Four keys for the controller in a compressor's door, pressed by workshop hands, sometimes in gloves. Dust must not get in round them.

Datum: the inner face of the controller's front wall, and the line through the keys' centres.

- **Front wall:** 2 mm thick, with four openings of 9.6 x 7.6 mm, corners rounded to 1.5 mm, 14 mm apart.
- **Circuit board:** parallel to the wall, 12 mm behind its inner face, 56 mm wide and centred on the row of keys. Behind each opening it has a push switch 5 mm high; between the switches it is bare.
- **Room:** the case is 65 mm wide inside. The feet of two screw posts begin 4.4 mm from the keys' line.

The part must stay in place once the board is screwed in, and no key may rest on its switch. The room is at 5 to 40 °C. We make 800 controllers a year.

Keys, dust cover and supports are one piece of silicone, pressed in a mould. The rubber is its own spring, so the keys need no hinges.

- **Sheet:** 58 x 8.6 mm and 1.2 mm thick, it lies behind the wall and covers all four openings. Half its width is 4.3 mm, just inside the screw posts' feet.
- **Keys:** 9 x 7 mm, with 0.3 mm play all round. They are 3.5 mm high, so they stand 1.5 mm out of the 2 mm wall.
- **Ribs:** three between the keys and one outside each end key, all 12.3 mm high. The board squeezes them by 0.3 mm, which holds the sheet against the wall without screws. Moulded rubber of this size varies by about 0.2 mm, so ribs of just 12 mm could fall short of the board. The ribs also part the keys, so that pressing one does not push its neighbour.
- **End ribs:** without them the sheet's last 13.75 mm at each end would hang free. The end keys would flap, and nothing would hold the dust cover to the wall there. These two ribs are 2 x 8 mm and stand 27 mm to either side of the middle. They end at 28 mm, level with the board's edge. The board's designer is asked to keep it bare there too, 2 x 8 mm under each.
- **Plungers:** 6.5 mm long behind each key. With the 5 mm switch that makes 11.5 of 12 mm, so 0.5 mm stays free until a finger presses. The rubber's variation could use up a gap of only 0.2 mm, and the key would rest on its switch.

Keys and ribs taper by 1° to leave the mould.

The part in FreeCAD (millimetres):

```python
"""Keypad. Origin on the face that lies inside the controller's front."""

import math

import FreeCAD as App
import Part
from FreeCAD import Vector

Z = Vector(0, 0, 1)

KEY_PITCH = 14
BOARD_SEAT = 14
CASE_WALL = 2
SWITCH_H = 5


def outline(length, width, radius, z=0):
    """A rectangle with round corners, centred on the z axis."""
    x, y = length / 2, width / 2
    a, b = x - radius, y - radius
    return Part.Wire([
        Part.makeLine(Vector(x, -b, z), Vector(x, b, z)),
        Part.makeCircle(radius, Vector(a, b, z), Z, 0, 90),
        Part.makeLine(Vector(a, y, z), Vector(-a, y, z)),
        Part.makeCircle(radius, Vector(-a, b, z), Z, 90, 180),
        Part.makeLine(Vector(-x, b, z), Vector(-x, -b, z)),
        Part.makeCircle(radius, Vector(-a, -b, z), Z, 180, 270),
        Part.makeLine(Vector(-a, -y, z), Vector(a, -y, z)),
        Part.makeCircle(radius, Vector(a, -b, z), Z, 270, 360),
    ])


def pad(length, width, radius, height, taper):
    """A rectangle with round corners, raised from z = 0 (down if height is negative) and drafted."""
    inset = abs(height) * math.tan(math.radians(taper))
    end = outline(length - 2 * inset, width - 2 * inset, radius - inset, height)
    return Part.makeLoft([outline(length, width, radius), end], True, True)


room = BOARD_SEAT - CASE_WALL
rib_h = room + 0.3  # the board squeezes the ribs
key_xs = [(i - 1.5) * KEY_PITCH for i in range(4)]
rib_xs = [(i - 1) * KEY_PITCH for i in range(3)]

plate = Part.Face(outline(4 * KEY_PITCH + 2, 8.6, 1)).extrude(Vector(0, 0, 1.2))

key = pad(9, 7, 1.5, -3.5, taper=1)
keys = [key.translated(Vector(x, 0, 0)) for x in key_xs]

rib = pad(2.5, 8, 0.5, rib_h, taper=1)  # ribs that stand on the board
ribs = [rib.translated(Vector(x, 0, 0)) for x in rib_xs]

end_rib = pad(2, 8, 0.5, rib_h, taper=1)  # holds the sheet's end, outside the end key
ribs += [end_rib.translated(Vector(x, 0, 0)) for x in (-27, 27)]

# plungers, 0.5 over the tact switches
plungers = [Part.makeCone(2.2, 2, room - SWITCH_H - 0.5, Vector(x, 0, 0)) for x in key_xs]

result = plate.multiFuse(keys + ribs + plungers).removeSplitter()
Part.show(result)
```
